- Holds one end of a hitch rail on the end of a supporting beam in a pickup's bed.
- The rail is a 63.5 mm square tube with 9.5 mm outer corners, lowered in from above. Heights are from its underside.
- Two 15.9 mm pins cross saddle and rail, 25.4 mm up and 57.15 mm either side of the beam's centre line.
- Other holes in the rail, with their lower edge 42.2 mm up, must stay clear on both sides.
- The beam's end, 63.5 mm wide and 44.5 mm high, is welded square against one side. Its underside is 2.5 mm below the rail's.
- The rail should sit centred, as the spacing of two rails depends on it.
- Worst load: 12.9 kN down with 6.7 kN along the beam; or 2.9 kN up on the pins.
- Open to rain and salt. 4,000 a year.

A U of plate does all of this in one piece: the floor takes the weight, the cheeks take the push. I choose S355, 6.35 mm thick, laser cut and bent twice on the brake. It welds readily and is powder coated with the beam.

The gap is 66 mm and the inside bends are 10.7 mm. With those sizes the rail reaches the floor just as its 9.5 mm corners meet the bends, and so it is centred.

The cheeks rise 42.15 mm above the floor, just under the holes that must stay clear. The length of 158.8 mm leaves nearly 14 mm of plate beyond each pin hole. The holes are 17 mm, for easy fitting, and are drilled through both cheeks after welding so that they line up. The cheeks' upper corners are rounded to 6.5 mm.

Under the full load the inner bend may yield slightly at its skin, which a test must settle.

The model, in OpenSCAD:

```openscad
// Saddle. Z = 0 is its own underside; the rail's underside, from which the brief measures, rests at Z = 6.35.

$fn = 96;
eps = 0.01;

PIN_HOLE = 17;
PIN_HOLE_UP = 25.4;
PIN_PITCH = 114.3;
PLATE = 6.35;
SADDLE_L = 158.8;
SADDLE_H = 48.5;
CHEEK_R = 6.5;
SADDLE_GAP = 66;  // the bends just clear the rail's corners, and centre it
BEND_R = 10.7;  // least radius for this plate
SADDLE_W = SADDLE_GAP + 2 * PLATE;

function arc(centre, r, from, to) =
    [for (a = [from : 360 / $fn : to]) centre + r * [cos(a), sin(a)]];

// Rectangle standing on the x axis, with its two lower corners rounded
module trough(width, height, r) {
    polygon(concat(
        arc([r - width / 2, r], r, 180, 270),
        arc([width / 2 - r, r], r, 270, 360),
        [[width / 2, height], [-width / 2, height]]
    ));
}

module channel() {
    translate([0, 0, PLATE])
        rotate([90, 0, 0])
            linear_extrude(SADDLE_L + 2 * eps, center = true)
                trough(SADDLE_GAP, SADDLE_H, BEND_R);
}

module pin_holes() {
    for (side = [-1, 1])
        translate([0, side * PIN_PITCH / 2, PLATE + PIN_HOLE_UP])
            rotate([0, 90, 0])
                cylinder(d = PIN_HOLE, h = SADDLE_W + 2 * eps, center = true);
}

module blank() {
    intersection() {
        // end view, with the outside of the bends
        rotate([90, 0, 0])
            linear_extrude(SADDLE_L + 2 * eps, center = true)
                trough(SADDLE_W, SADDLE_H + eps, BEND_R + PLATE);

        // side view, with the rounded cheek corners
        rotate([90, 0, 90])
            linear_extrude(SADDLE_W + 2 * eps, center = true)
                translate([0, SADDLE_H])
                    mirror([0, 1])
                        trough(SADDLE_L, SADDLE_H + eps, CHEEK_R);
    }
}

module saddle() {
    difference() {
        blank();
        channel();
        pin_holes();
    }
}

saddle();
```
